Design the shaft that takes a customer's reducer and turns the belt pulley of a linear stage. Measure x from the middle of the pulley, positive toward the reducer.

The housing's face is at x = 39. Beyond it stands a 16 h7 end, 32 mm long, with a keyway 5 wide, 3 deep and 25 long, open at the end. A 6303 bearing (17 mm bore) sits at x = 21 to 35 and needs a shoulder of at least 22.6 mm. A 6203 (17 mm bore) sits at x = -21 to -33. The pulley's hub, bore 20 mm, spans x = ±15.6 and is driven by a 6 x 6 x 25 key. A loose ring between hub and 6203 clamps the hub axially.

Peak torque is 19 N·m in both directions, belt load about 2,960 N at the pulley, speed up to 1,000 rpm. Quantity: 800 a year.

C45 bar, turned from both ends, keyways milled, then all four seats ground in one holding so that they run true to each other. That holding is between centres, since the seats take up the shaft from end to end and plain end faces would leave the grinder nothing to hold it by: each end face has a 60° centre hole, 2.5 mm drill, 5.3 mm across the mouth and 5.5 mm deep. The floor of the input keyway lies 5 mm from the axis, which leaves 2.35 mm beside the mouth.

One collar, 24 mm in diameter and 5.4 mm long, does two jobs: the 6303 stops on one side, the pulley's hub on the other. From there the shaft steps down, 20 then 17 mm toward the blind end and 17 then 16 mm toward the reducer, so every piece slides on from its own end. The 20 mm seat stops 0.5 mm short of the hub's face, so the loose ring presses on the hub and not on the shaft. Reliefs 2 mm wide and 0.3 mm deep let the grinding wheel run out at the shoulders.

The input end is the weak place in torsion: 13 mm across under its keyway, 16 x 19,050 / (π x 13³) = 44 N/mm². Bending at the pulley, between bearing centres 55 mm apart, stays near 92 N/mm² on the 16.5 mm left under the key.

CAD program (build123d, mm):

```python
"""Input shaft. It lies along Z: the brief's x is Z here, positive toward the reducer."""

import math
from build123d import *

LEAD_IN = 0.3
HOUSING_W = 78
DRIVE_BEARING = (17, 47, 14)  # 6303-2RS
BEARING_OUT_X = 35
BLIND_BEARING = (17, 40, 12)  # 6203-2RS
BORE_LEAD_IN = 0.5
BEARING_IN_X = BEARING_OUT_X - DRIVE_BEARING[2]
BLIND_END_X = BEARING_IN_X + BLIND_BEARING[2]
INPUT_D, INPUT_OUT = 16, 32  # h7 shaft end, standing out of the housing
INPUT_KEYWAY = (5, 3, 25)  # DIN 6885: width, depth, length
JOURNAL_D = DRIVE_BEARING[0] + 0.01  # k6
HUB_BORE, HUB_PLAY = 20, 0.02
KEY_W = 6
KEY_L = 25
KEY_SUNK = 3.5
SHAFT_CHAMFER, RELIEF_W, RELIEF_DEPTH = 0.8, 2, 0.3
CENTRE_D, CENTRE_MOUTH_D, CENTRE_DEPTH = 2.5, 5.3, 5.5  # 60° centre hole in each end face, for grinding
PULLEY_FACE = 27
FLANGE_T = 1.5
STAKE = 0.6  # the hub's rim, rolled over each flange
SHAFT_COLLAR_D = 24  # abutment of the pulley, and of the 6303, which needs 22.6
SHAFT_END_X = HOUSING_W / 2 + INPUT_OUT
JOURNAL_END_X = BEARING_OUT_X + 0.5
HUB_X = PULLEY_FACE / 2 + FLANGE_T + STAKE
SEAT_END_X = HUB_X - 0.5


def flank(x):
    """The side face at x, looking outward; its second axis is up."""
    side = math.copysign(1, x)
    return Plane((x, 0, 0), x_dir=(0, side, 0), z_dir=(side, 0, 0))


def outline(corners):
    """A face through the corners (x, y) or (x, y, radius)."""
    with BuildSketch() as sketch:
        with BuildLine():
            Polyline(*[corner[:2] for corner in corners], close=True)
        make_face()
        for x, y, radius in (corner for corner in corners if len(corner) > 2):
            fillet(sketch.vertices().sort_by_distance((x, y, 0))[0], radius)
    return sketch.sketch


def turned(profile):
    """Revolves the corners (radius, z) about the Z axis into the part being built."""
    revolve(Plane.XZ * outline(profile), Axis.Z)


def shaft_profile():
    """(radius, z) from the input end to the other; z = 0 is the middle of the pulley."""
    end, journal, seat, collar = INPUT_D / 2, JOURNAL_D / 2, (HUB_BORE - HUB_PLAY) / 2, SHAFT_COLLAR_D / 2

    def relief(r, shoulder, way):
        return [(r, shoulder + way * RELIEF_W), (r - RELIEF_DEPTH, shoulder + way * RELIEF_W), (r - RELIEF_DEPTH, shoulder)][::way]

    return [(end - SHAFT_CHAMFER, SHAFT_END_X), (end, SHAFT_END_X - SHAFT_CHAMFER), (end, JOURNAL_END_X + 1), (journal, JOURNAL_END_X - 0.5), *relief(journal, BEARING_IN_X, 1),
            (collar - LEAD_IN, BEARING_IN_X), (collar, BEARING_IN_X - LEAD_IN), (collar, HUB_X), *relief(seat, HUB_X, -1),
            (seat, BORE_LEAD_IN - SEAT_END_X), (seat - BORE_LEAD_IN, -SEAT_END_X), *relief(journal, -SEAT_END_X, -1),
            (journal, SHAFT_CHAMFER - BLIND_END_X), (journal - SHAFT_CHAMFER, -BLIND_END_X)]


width, depth, length = INPUT_KEYWAY
drill, mouth = CENTRE_D / 2, CENTRE_MOUTH_D / 2
cone = (mouth - drill) / math.tan(math.radians(30))
centre = [(0, CENTRE_DEPTH), (drill, CENTRE_DEPTH), (drill, cone), (mouth, 0)]  # (radius, depth below the end face)
with BuildPart() as shaft:
    turned([*[(r, SHAFT_END_X - z) for r, z in centre], *shaft_profile(), *[(r, z - BLIND_END_X) for r, z in reversed(centre)]])
    with BuildSketch(flank(HUB_BORE / 2 - KEY_SUNK)):
        SlotOverall(KEY_L, KEY_W, rotation=90)
    with BuildSketch(flank(INPUT_D / 2 - depth)), Locations((0, SHAFT_END_X)):
        SlotOverall(2 * length, width, rotation=90)
    extrude(amount=KEY_W, mode=Mode.SUBTRACT)

result = shaft.part
```
